- Aims an infrared sensor at the floor ahead of a driverless robot, so that it sees stairs and edges in time.
- Sits behind a 3 mm ABS front panel, in an opening of 47 × 55 mm with 9 mm corners, about 739 mm above the floor. The panel leans back 2°.
- The beam must meet the floor about 0.7 m ahead of the panel.
- Sensor: 24 × 12 × 6 mm, with two 4.8 mm lenses 9 mm apart, side by side. They sit 1.1 mm below the middle of its face and stand 1.5 mm proud.
- A metal sheet stands 10 mm behind the panel. Its window leaves at least 19 mm to each side of the opening's middle, 36 mm above it and 20 mm below.
- Visible from outside; splashes must run out.
- The same piece serves left and right: 600 a year.

From 739 mm up, a beam that lands 0.7 m ahead points about 46° below level. With the panel's lean that is 48° from the panel's normal, so the upper flank of the pocket is tilted 48° and the sensor is glued to its back.

The lower flank slopes only 24° from the panel. That keeps it 18° clear of the beam and lets water run out. The flanks meet about 17 mm deep, and the tapering sides pass the metal sheet's window. At 56° from the panel they would reach 18.7 mm from the middle at the sheet, which leaves only 0.3 mm on the window's narrow side. Nothing centres the pocket as it is glued, so the sides slope 52°: they reach 17.7 mm and leave 1.3 mm. The sensor's lower corners then stand 0.2 mm off the rounded edge of the wall's back, which the glue fills.

Injection moulding in ABS suits 600 small, visible pieces a year, and the pocket bonds well to the ABS panel. Walls are 2 mm. Cut straight along the mould's opening direction, the sensor's 18 × 6 mm slot would come out 0.7 mm below the sensor's lower edge on the back of the tilted wall, over up to 15 mm, and splashes could pass there. So it is cut square to the wall, round the lenses. The sensor covers it by at least 1.9 mm on every side, and is glued in with an unbroken ring of glue round the slot. The mould's front half forms the slot's lower edge and the rear half its upper edge; they meet on a slant within the slot, so no slide is needed. A flange about 4 mm wide at the sides and 6 mm above and below gives the bonding face. The shape is symmetrical and serves both sides.

The part in build123d (millimetres):

```python
"""Drop sensor pocket. The origin is the middle of the opening, on the panel's back face; y runs up the panel and z outward."""

import math
from build123d import *

def tan(degrees):
    return math.tan(math.radians(degrees))


def sin(degrees):
    return math.sin(math.radians(degrees))


def cos(degrees):
    return math.cos(math.radians(degrees))


def facet(point, normal):
    return Plane(point, z_dir=normal)


def faceted(planes, inset=0, radius=0):
    """The convex body behind all the planes, made smaller by inset; its edges have the given radius before the inset."""
    core = max(radius, inset) if radius else inset
    with BuildPart() as body:
        Box(3000, 3000, 3000)
        for plane in planes:
            split(bisect_by=plane.offset(-core), keep=Keep.BOTTOM)
        if core > inset:
            offset(amount=core - inset, kind=Kind.ARC)
    return body.part


def hollow_in(plane, outline, depth, slopes):
    """Facets of a pocket under a wall: its mouth is the outline (anticlockwise from outside), each flank has its slope from the wall."""
    planes = [facet(plane.from_local_coords((0, 0, -depth)), -plane.z_dir), plane.offset(90)]
    for a, b, angle in zip(outline, [*outline[1:], outline[0]], slopes):
        out = (plane.x_dir * (b[1] - a[1]) - plane.y_dir * (b[0] - a[0])).normalized()
        planes.append(facet(plane.from_local_coords((*a, 0)), out * sin(angle) - plane.z_dir * cos(angle)))
    return planes


DROP = (47, 55)


def flared(v, width, high, radius, z0, z1, lean, grow=0):
    """A rounded block from z0 to z1 whose sides lean outward by that angle on the way; grow makes it larger all round."""
    way = math.copysign(1, z1 - z0)
    with BuildPart() as block:
        for z in (z0 - way * grow, z1):
            out = way * (z - z0) * tan(lean) + grow / cos(lean)
            with BuildSketch(Plane.XY.offset(z)):
                with Locations((0, v)):
                    RectangleRounded(width + 2 * out, high + 2 * out, radius + out)
        loft(ruled=True)
    return block.part


DROP_TILT, DROP_WALL = 48, 2
DROP_SEAT = Location((0, DROP[1] / 2 - 8, -8 * tan(DROP_TILT)), (DROP_TILT, 0, 0))


def drop_room(grow):
    x, y = DROP[0] / 2 - 0.5, DROP[1] / 2
    return faceted(hollow_in(Plane.XY, [(-x, -y), (x, -y), (x, y), (-x, y)], 40, [24, 52, DROP_TILT, 52]), -grow, 3)  # the sides clear the metal sheet's window by 1.3


with BuildPart() as pocket:
    add(drop_room(DROP_WALL))
    split(bisect_by=Plane.XY, keep=Keep.BOTTOM)
    add(flared(0, DROP[0] + 8, DROP[1] + 12, 3, -DROP_WALL, 0, 5))
    add(drop_room(0), mode=Mode.SUBTRACT)
    with BuildSketch(Plane(DROP_SEAT)):  # square to the tilted wall, so that the sensor covers the slot all round
        with Locations((0, -1.1)):  # the middle of the lenses
            RectangleRounded(18, 6, 1)
    extrude(amount=2 * DROP_WALL, both=True, mode=Mode.SUBTRACT)

result = pocket.part
```
